A rotary mower deck is open at front and rear. Each opening needs a barrier that lets standing grass in but holds back stones and clippings.

Measure from the deck's top face, downward. The end lip is a flat steel face 550 mm wide that ends at 34 mm; the opening below it is 562 mm wide. Six M6 bolts cross it at 20 mm, spaced 96 mm apart about the centre. A steel strip 24 mm high, centred on the bolts, clamps the barrier to the lip. The knives' lower face runs at 93.5 mm and the side skirts end at 100 mm. At the lowest cut, the ground is 116 mm down.

The barrier drags through wet grass all day, in sun and frost, and must spring back. There are two per machine, so 1,000 a year.

Grass must push through one spot without lifting the whole width. The curtain is therefore a single 560 × 98 mm sheet with eight slits, which make nine flaps about 59 mm wide. The slits are 3 mm wide and start 1 mm below the clamp strip, so each flap bends over its full free length.

Once clamped, the lower edge hangs 103 mm below the deck's top. That covers the knives by 9.5 mm and still clears the ground by 13 mm at the lowest cut.

EPDM, 3 mm thick, stays flexible in frost and stands up to sun and water. A steel-rule die cuts the outline, slits and six 7 mm holes in one stroke. Such a die is cheap enough for 1,000 pieces a year, and no mould is needed.

The part in CadQuery (millimetres):

```python
"""Flap curtain. The origin is the middle of the bolt line, 20 mm below the deck's top face; +Y is up, and the face at Z = 0 lies against the lip."""

import cadquery as cq

FLAP_T, FLAP_W, FLAP_H, FLAP_COUNT, STRIP_H = 3, 560, 98, 9, 24
FLAP_BOLT_X = [96 * (k - 2.5) for k in range(6)]

top, slit_top, slit = STRIP_H / 2 + 3, -STRIP_H / 2 - 1, 3

slits = (
    cq.Workplane("XY", origin=(0, slit_top - FLAP_H / 2, 0))
    .rarray(FLAP_W / FLAP_COUNT, 1, FLAP_COUNT - 1, 1)
    .slot2D(FLAP_H, slit, 90)
    .extrude(FLAP_T)
)
bolt_holes = (
    cq.Workplane("XY")
    .pushPoints([(x, 0) for x in FLAP_BOLT_X])
    .circle(3.5)
    .extrude(FLAP_T)
)
curtain = (
    cq.Workplane("XY", origin=(0, top - FLAP_H / 2, 0))
    .rect(FLAP_W, FLAP_H)
    .extrude(FLAP_T)
    .edges("|Z")
    .fillet(2)
    .cut(slits)
    .cut(bolt_holes)
)

result = curtain
```
